A sliding door is moved by two belts, one at each side, from a gear motor in the middle. This shaft takes the turn from the motor's coupling out to one belt pulley.

Distances from the motor's centre plane, along the axis (mm):
- Coupling: bore 8, from 20 to 60, with an M4 set screw at 54. The motor's own shaft fills its bore up to 31.5.
- Ball bearing: 8 × 16 × 5, from 169 to 174, in a plate. It is the shaft's only bearing; the coupling carries the other end.
- Pulley: bore 8, from 174.5 to 191.7, with an M4 set screw at 188.
- Both set screws are tightened from the same side.
- Torque: 0.55 N m in both directions, where the coupling slips; 100 rpm.
- Take 100 N of belt pull, at 179.
- A door's arm passes at 194.
- Four to a robot, so 9,600 a year, indoors.

All three bores are 8 mm, so the shaft needs no steps. Ground shafting, 8 h6, fits the bearing as bought and leaves only the ends to machine. It is faced and chamfered on the lathe to 143 mm, from 48.5 to 191.5. That puts 11.5 mm of it into the coupling, 17 mm short of the motor's shaft, and fills the pulley.

Each end has a flat, 1 mm deep and 12 mm long, under its set screw. The screw then can't slip round, and its mark doesn't jam the bore when the pulley comes off. Both flats are milled in one set-up, so they face the same way.

Strength is ample: 0.55 N m gives 5.5 MPa of shear, and the belt's 100 N, about 8 mm outside the bearing's middle, gives 16 MPa of bending.

CAD program (build123d, mm):

```python
"""Half shaft. z = 0 is its inner end, 48.5 mm from the motor's centre plane; z points outward."""

from build123d import *

ON_FLOOR = (Align.CENTER, Align.CENTER, Align.MIN)
LEAD_IN = 0.5
SHAFT_D = 8
SHAFT_FLAT = 7
SHAFT_X = (48.5, 191.5)
SHAFT_FLAT_L = 12


def block(xs, ys, zs):
    (x0, x1), (y0, y1), (z0, z1) = sorted(xs), sorted(ys), sorted(zs)
    return Solid.make_box(x1 - x0, y1 - y0, z1 - z0, Plane((x0, y0, z0)))


length = SHAFT_X[1] - SHAFT_X[0]
d = SHAFT_D

with BuildPart() as shaft:
    Cylinder(d / 2, length, align=ON_FLOOR)
    chamfer(shaft.edges().filter_by(GeomType.CIRCLE), LEAD_IN)
    add([block((SHAFT_FLAT - SHAFT_D / 2, SHAFT_D), (-SHAFT_D, SHAFT_D), zs) for zs in ((0, SHAFT_FLAT_L), (length - SHAFT_FLAT_L, length))], mode=Mode.SUBTRACT)

result = shaft.part
```
